This is the watertight housing of a 15 W LED lamp for 100 m of sea water, 1.0 MPa, and it must lead the LED's heat to the water. From its front face backward: a 26 mm window, 3 mm thick, seals on an O-ring of 1.5 mm cord and 23.5 mm mean diameter; a 35 mm bezel holds it with four M2 screws on a 30.6 mm circle, which reach 3.5 mm in; the 20 mm LED board's underside lies 9 mm behind the window's inner face; a driver, 13.8 mm across and 14 mm long, follows 4 mm further back. A cable gland with a 10 mm long M10 x 1.5 shank and an O-ring under its head enters from the rear. A clamp with a 28 mm bore grips the housing from 22 to 36 mm behind the front. 300 a year.

Heat and pressure both point to aluminium, and the shape is round, so I turn it from 6061 and anodise it. The LED board's seat stays bare, because oxide would slow the heat. That seat is a step between a 20.2 mm bore and the driver's 14 mm bore, so heat goes straight into the wall.

The barrel is 27.96 mm to suit the clamp. Its 3.9 mm wall sees only about 4 MPa at depth. A head, 35 mm across and 4 mm long, gives the bezel's screws metal outside the barrel. Their threads can then run right through without meeting the dry room.

The window lies in a recess 1 mm deep. The O-ring's gland is 1.15 mm deep, a squeeze of 23%, and since the window sits hard on the recess's floor, screw torque does not change it. At the rear an 8 mm floor holds the M10 thread. The body is 41.5 mm long.

The part in FreeCAD (millimetres):

```python
"""Upper lamp body."""

import math
import FreeCAD as App
import Part
from FreeCAD import Vector

PORT_D = 10
PORT_SEAT_D = 14
PORT_SEAT_DEPTH = 1.15


class Lamp:
    def __init__(self, d, length, screw_r, window_d, seal_d, led_d, led_seat, driver_bore):
        self.d = d
        self.length = length
        self.screw_r = screw_r
        self.window_d = window_d
        self.seal_d = seal_d
        self.led_d = led_d
        self.led_seat = led_seat
        self.driver_bore = driver_bore


UPPER_LAMP = Lamp(35, 41.5, 15.3, 26, 23.5, 20, 10, 14)
LAMP_BARREL = 28
LAMP_HEAD = 4
WINDOW_SUNK = 1
LAMP_FLOOR = 8


def polar(radius, angle):
    return radius * math.cos(math.radians(angle)), radius * math.sin(math.radians(angle))


def circle_of(radius, count, start=0):
    return [polar(radius, start + 360 * k / count) for k in range(count)]


def section(points):
    """A face through points; they are radius and height."""
    corners = [Vector(r, 0, z) for r, z in points]
    return Part.Face(Part.makePolygon(corners + corners[:1]))


def rod(diameter, z0, z1, points):
    """Upright cylinders from z0 to z1."""
    return [Part.makeCylinder(diameter / 2, z1 - z0, Vector(x, y, z0)) for x, y in points]


def bore(shape, diameter, z0, z1, points):
    return shape.cut(rod(diameter, z0, z1, points))


LAMP_GLAND_W = 2
LAMP_GLAND_DEPTH = 1.15
WINDOW_PLAY, WINDOW_LEAD_IN = 0.1, 0.3


def bezel_screws(lamp):
    return circle_of(lamp.screw_r, 4, 45)


def lamp_section(lamp, outside):
    """`outside` runs from the mouth to the rear end. The LED's board lies on the step in the bore, so that the heat goes to the water."""
    recess, mouth, room, rear = lamp.window_d / 2 + WINDOW_PLAY, lamp.led_d / 2 + 0.1, lamp.driver_bore / 2, -lamp.length
    return [(mouth, -WINDOW_SUNK), (recess, -WINDOW_SUNK), (recess, -WINDOW_LEAD_IN), (recess + WINDOW_LEAD_IN, 0), *outside, (PORT_SEAT_D / 2, rear), (PORT_SEAT_D / 2, rear + PORT_SEAT_DEPTH),
            (PORT_D / 2, rear + PORT_SEAT_DEPTH), (PORT_D / 2, rear + LAMP_FLOOR), (room, rear + LAMP_FLOOR), (room, -lamp.led_seat), (mouth, -lamp.led_seat)]


def upper_lamp_section():
    rim, barrel, rear = UPPER_LAMP.d / 2, LAMP_BARREL / 2 - 0.02, -UPPER_LAMP.length
    return lamp_section(UPPER_LAMP, [(rim, 0), (rim, -LAMP_HEAD), (barrel, -LAMP_HEAD), (barrel, rear + 1), (barrel - 1, rear)])


def lamp_body(lamp, outline):
    turned = section(outline).revolve(Vector(0, 0, 0), Vector(0, 0, 1), 360)
    body = Part.makeSolid(turned.Shells[0])
    base = Vector(0, 0, -WINDOW_SUNK - LAMP_GLAND_DEPTH)
    gland = Part.makeCylinder((lamp.seal_d + LAMP_GLAND_W) / 2, LAMP_GLAND_DEPTH, base)
    gland = gland.cut(Part.makeCylinder((lamp.seal_d - LAMP_GLAND_W) / 2, LAMP_GLAND_DEPTH, base))
    return body.cut(gland)


body = lamp_body(UPPER_LAMP, upper_lamp_section())
body = bore(body, 2, -LAMP_HEAD, 0, bezel_screws(UPPER_LAMP))

result = body
Part.show(result)
```
